Five of these a year, one for each drone. The pinion sits on the rear motor's shaft and drives a brass idler at half its own speed.

Take the motor's mounting face as datum. The shaft is 2 mm in diameter and 6.5 mm long, with a 2.04 mm straight knurl from 1.5 mm to its end. A fixed pilot stands 1.2 mm out of the face. The idler has 24 teeth, module 0.4, 20° pressure angle and a profile shift of +0.3; its teeth lie from 1.9 to 5.1 mm, and its axis is 7.44 mm from the shaft's.

At full throttle the shaft gives 6 mN m at 16,800 rpm; at stall 21 mN m. The mesh runs open, in indoor dust.

Half speed at a 24-tooth idler means 12 teeth. At 20° that few would be undercut, so the pinion is shifted by +0.3 as well, which also fits the 7.44 mm centres: 0.4 × (18 + 0.6).

It is turned and reamed from 303 stainless, then hobbed. Stainless runs well against brass and doesn't rust in an open mesh.

The teeth are 3.4 mm long, 0.1 mm past the idler at each end, so a small error in pressing costs no contact. At stall they carry 21/2.4 = 8.8 N; with a form factor of 0.25 that is 8.8/(3.2 × 0.4 × 0.25) = 27 MPa, far below yield.

The plain 2 mm bore is pressed over the 2.04 mm knurl. About 1 mm of metal remains between bore and tooth root, too little for a set screw, and none is needed.

CAD program (CadQuery, mm):

```python
"""Short pinion. z = 0 is its end away from the motor, 5.2 mm from the motor's mounting face; +z points to the motor."""

from math import acos, cos, pi, radians, sin, tan
import cadquery as cq

MODULE, PRESSURE, BACKLASH, SHIFT = 0.4, 20, 0.05, 0.3
PINION_TEETH = 12
PINION_T = 3.4
PINION_BORE = 2


def tip_d(teeth, shift):
    return MODULE * (teeth + 2 + 2 * shift)


def toothed(teeth, shift):
    """An involute outline with a tooth on +x."""
    pitch_r, tip_r = MODULE * teeth / 2, tip_d(teeth, shift) / 2
    base_r, root_r = pitch_r * cos(radians(PRESSURE)), tip_r - 2.25 * MODULE
    involute = lambda r: tan(a := acos(base_r / max(r, base_r))) - a
    half = lambda r: (pi / 2 + 2 * shift * tan(radians(PRESSURE)) - BACKLASH / MODULE) / teeth + involute(pitch_r) - involute(r)
    low_r = max(base_r, root_r)
    mid_r = (low_r + tip_r) / 2
    outline = cq.Workplane("XY").moveTo(root_r * cos(half(root_r)), -root_r * sin(half(root_r)))
    for k in range(teeth):
        at = lambda r, side, n=k: (r * cos(a := 2 * pi * n / teeth + side * half(r)), r * sin(a))
        if low_r > root_r:
            outline = outline.lineTo(*at(low_r, -1))
        outline = (
            outline.threePointArc(at(mid_r, -1), at(tip_r, -1))
            .threePointArc(at(tip_r, 0), at(tip_r, 1))
            .threePointArc(at(mid_r, 1), at(low_r, 1))
        )
        if low_r > root_r:
            outline = outline.lineTo(*at(root_r, 1))
        outline = outline.threePointArc(at(root_r, 0, k + 0.5), at(root_r, -1, k + 1))
    return outline.close()


pinion = (
    toothed(PINION_TEETH, SHIFT)
    .extrude(PINION_T)
    .faces(">Z")
    .workplane(origin=(0, 0, PINION_T))
    .hole(PINION_BORE)
)

result = pinion
```
